- Holds the pan motor of a handheld camera stabiliser inside its head and stands on the grip's two rails.
- Datum: pan axis; z = 0 at the rim under the turning part, up positive. x points right, y to the front; angles run from x toward y.
- Motor carrier: 49.12 mm across, seated at z = −20.3, with M2.5 threads at radius 22, at 30°, 150° and 270°. Its rear parts need a 39.6 mm opening.
- Lock pin: 2.5 mm, radius 25.6, drops to z = −2.5 at 0° and 180°.
- Head shell: opening of radius 26.1 at z = −4.
- Light ring: glued round the drum under the rim, bore radius 26.05, z = −2.8 to −4.
- Power switch: 5 mm square, glued to a flat at x = 22.7, centred at y = −3, z = −26.2, under a key 8.2 mm wide.
- Mode switch: its back is 23.7 mm from the axis and faces it along −19.5°, z = −22.8 to −29.6.
- Main board: 29 mm wide, underside at z = −35, with holes at x = 0, y = ±5. It enters from the front.
- Rails: tops at z = −53.6, inner faces at x = ±9.9, 3.2 mm holes at y = 0, z = −57 and −63.4. Battery below z = −67.
- Load: 60 N at z = 186 with the grip level.
- 20,000 a year.

One piece has to go from a 53 mm motor to rails 20 mm apart and leave room for a board between. I die-cast it in A380 as a drum that runs down into a two-pronged fork. The prongs stand left and right, so the board slides in from the front onto two posts.

The prongs are about 18 mm deep and a little over 3 mm thick where the fork narrows. There the load gives 60 × 0.222 = 13.3 N m, or 6.7 N m each: nominally 6,700 / 179 = 37 MPa. Local peaks may reach 110 to 120 MPa against a yield of 160 MPa, which must be tested.

The fork's 3 mm floor rests on the rail tops. A hollow tenon goes 12.9 mm down between them, with cheeks milled to 19.8 mm and tapped M3.

The 49.2 mm bore is machined because it centres the motor. Two notches, 2.7 mm wide and deep, are milled through the rim for the lock pin.

CAD program (CadQuery, mm):

```python
"""Pan housing. The drum inside the head."""

import math
import cadquery as cq

FINE_DRAFT, DRAFT, CORE_DRAFT = 0.7, 1, 2
PITCH = {2: 0.4, 2.5: 0.45, 3: 0.5, 4: 0.7}
TAP_DRILL = {2: 1.6, 2.5: 2.05, 3: 2.5, 4: 3.3}
PAN_Z = 228
DRUM_D, DRUM_BORE, RING_D, SEAT_Z, BACK_Z = 53, 49.2, 39.6, -20.3, -22.3
EAR_R = 22
EAR_ANGLES = (60, 180, 300)
POWER_Y = -3
MAIN_Z = 193
MAIN_POSTS = [(0, -5), (0, 5)]
PRONG_X = 22.7
PRONG_REAR, PRONG_FRONT, FORK_FLOOR, TENON_END, FORK_SCREWS = -10.5, 7.8, 3, 161.5, (164.6, 171)
SPINE_TOP = 174.4
SPINE_IN = 9.9
SPINE_DEPTH = 11.8


def sin(degrees):
    return math.sin(math.radians(degrees))


def cos(degrees):
    return math.cos(math.radians(degrees))


def tan(degrees):
    return math.tan(math.radians(degrees))


def polar(r, angle):
    return r * cos(angle), r * sin(angle)


def level(z, x=0, y=0):
    """Workplane for (x, y); it faces up."""
    return cq.Workplane("XY", origin=(x, y, z))


def spun(corners):
    """Revolves corners (r, z) about the z axis."""
    return cq.Workplane("XZ").polyline(corners).close().revolve(360, (0, 0, 0), (0, 1, 0))


def rounded(width, height, r):
    return cq.Sketch().rect(width, height).vertices().fillet(r)


PAN_CLOCK = -30
NOTCH_W, NOTCH_DEPTH, NOTCH_END = 2.7, 2.7, 28.2

FORK_Z, TENON_Z = SPINE_TOP - PAN_Z, TENON_END - PAN_Z
FORK_ROOM = [(0, BACK_Z), (RING_D / 2, BACK_Z), (RING_D / 2 - 0.2, -28.5), (18.2, -36), (11.2, FORK_Z + FORK_FLOOR), (0, FORK_Z + FORK_FLOOR)]
PAN_WALL_R, RIM_H, PAN_BACK_Z = 26, 2.8, BACK_Z - 2
FORK_OUTSIDE = [(0, BACK_Z), (PAN_WALL_R - 0.35, BACK_Z), (24.4, -28.5), (21.4, -36), (17.4, -46), (15.6, FORK_Z), (0, FORK_Z)]


def fork_toe(grow=0):
    """Carries the fork's floor on to the front of the spine's rails."""
    x, y0, y1 = 14.2 + grow, 6.4 - grow, SPINE_DEPTH + grow
    return cq.Sketch().polygon([(x, y0), (x, y1), (-x, y1), (-x, y0), (x, y0)]).vertices(">Y").fillet(3 + grow)


def over_toe():
    height = BACK_Z - FORK_Z - FORK_FLOOR
    top = fork_toe(height * tan(FINE_DRAFT)).moved(cq.Location((0, 0, height)))
    return level(FORK_Z + FORK_FLOOR).placeSketch(fork_toe(), top).loft()


SIDE_ANGLE = -19.5  # of the flat on the head's right side that carries the mode switch

# fork
fork = spun(FORK_OUTSIDE).intersect(
    cq.Workplane("YZ")
    .polyline([(PRONG_FRONT, BACK_Z), (PRONG_FRONT - 0.5, FORK_Z), (PRONG_REAR + 0.5, FORK_Z), (PRONG_REAR, BACK_Z)])
    .close()
    .extrude(30, both=True)
)

# back plate, with a flat at the front
plate_h = BACK_Z - PAN_BACK_Z
plate = level(BACK_Z).circle(PAN_WALL_R - 0.35).extrude(-plate_h, taper=CORE_DRAFT)
plate = plate.intersect(
    cq.Workplane("YZ")
    .polyline([(-30, BACK_Z), (16.5, BACK_Z), (16.5 - plate_h * tan(CORE_DRAFT), PAN_BACK_Z), (-30, PAN_BACK_Z)])
    .close()
    .extrude(30, both=True)
)
fork = fork.union(plate)

fork = fork.cut(
    level(BACK_Z, (PRONG_X + 30) / 2, POWER_Y)
    .placeSketch(rounded(30 - PRONG_X, 9.2, 0.8))
    .extrude(-15, taper=-FINE_DRAFT)
)

# room for the mode switch
spread = 2 * 13 * tan(FINE_DRAFT)
fork = fork.cut(
    level(BACK_Z)
    .transformed(rotate=(0, 0, SIDE_ANGLE))
    .center(26.7, -6)
    .rect(6.6, 12)
    .workplane(offset=-13)
    .rect(6.6 + spread, 12 + spread)
    .loft()
)

# drum, fork and toe
housing = spun([(0, 0), (DRUM_D / 2, 0), (DRUM_D / 2 - 0.05, -RIM_H), (PAN_WALL_R, -RIM_H), (PAN_WALL_R - 0.35, BACK_Z), (0, BACK_Z)])
housing = housing.union(fork)
housing = housing.union(level(FORK_Z + FORK_FLOOR).placeSketch(fork_toe()).extrude(-FORK_FLOOR, taper=CORE_DRAFT))
housing = housing.cut(over_toe())

# hollow tenon
tenon_h = FORK_Z - TENON_Z
housing = housing.union(level(FORK_Z).placeSketch(rounded(2 * SPINE_IN + 1.2, 16, 1.5)).extrude(-tenon_h, taper=DRAFT))
housing = housing.cut(level(TENON_Z).placeSketch(rounded(10, 11.2, 1.5)).extrude(tenon_h, taper=CORE_DRAFT))

# the bore of the drum and the opening in its ring
bore_r = DRUM_BORE / 2
housing = housing.cut(
    spun([(0, 0), (bore_r + 0.3, 0), (bore_r, -0.3), (bore_r, SEAT_Z), (RING_D / 2 + 0.1, SEAT_Z), (RING_D / 2, BACK_Z), (0, BACK_Z)])
)

# room inside the fork
housing = housing.cut(
    spun(FORK_ROOM)
    .edges(cq.selectors.NearestToPointSelector((0, 0, -36)))
    .fillet(10)
    .edges(cq.selectors.NearestToPointSelector((0, 0, FORK_Z + FORK_FLOOR)))
    .fillet(1.5)
)

for x, y in MAIN_POSTS:
    housing = housing.union(
        level(FORK_Z + FORK_FLOOR, x, y).circle(4.7 / 2).extrude(MAIN_Z - SPINE_TOP - FORK_FLOOR, taper=FINE_DRAFT)
    )

# machined flats of the tenon
flat_x = (SPINE_IN + 12) / 2
housing = housing.cut(
    level(FORK_Z).pushPoints([(-flat_x, 0), (flat_x, 0)]).rect(12 - SPINE_IN, 18).extrude(-tenon_h)
)

# Slots right through the rim: the lock pin bears on the middle of their flat flanks.
notch_x = (22 + NOTCH_END) / 2
housing = housing.cut(
    level(-NOTCH_DEPTH).pushPoints([(notch_x, 0), (-notch_x, 0)]).rect(NOTCH_END - 22, NOTCH_W).extrude(NOTCH_DEPTH)
)

# screw holes in the ring
housing = housing.cut(
    level(PAN_BACK_Z).pushPoints([polar(EAR_R, a + PAN_CLOCK) for a in EAR_ANGLES]).circle(2.7 / 2).extrude(4.4)
)

# M3 threads through the tenon's walls, plain, at their major diameter
housing = housing.cut(
    cq.Workplane("YZ").pushPoints([(0, z - PAN_Z) for z in FORK_SCREWS]).circle(3 / 2).extrude(SPINE_IN, both=True)
)

# M2 threads in the posts, plain, at their major diameter
thread, core = 5, TAP_DRILL[2] / 2
depth = thread + 2 * PITCH[2]
tapped = spun([(0, 0), (1, 0), (1, -thread), (core, -thread), (core, -depth), (0, -depth - core / tan(59))])
for x, y in MAIN_POSTS:
    housing = housing.cut(tapped.translate((x, y, MAIN_Z - PAN_Z)))

result = housing
```
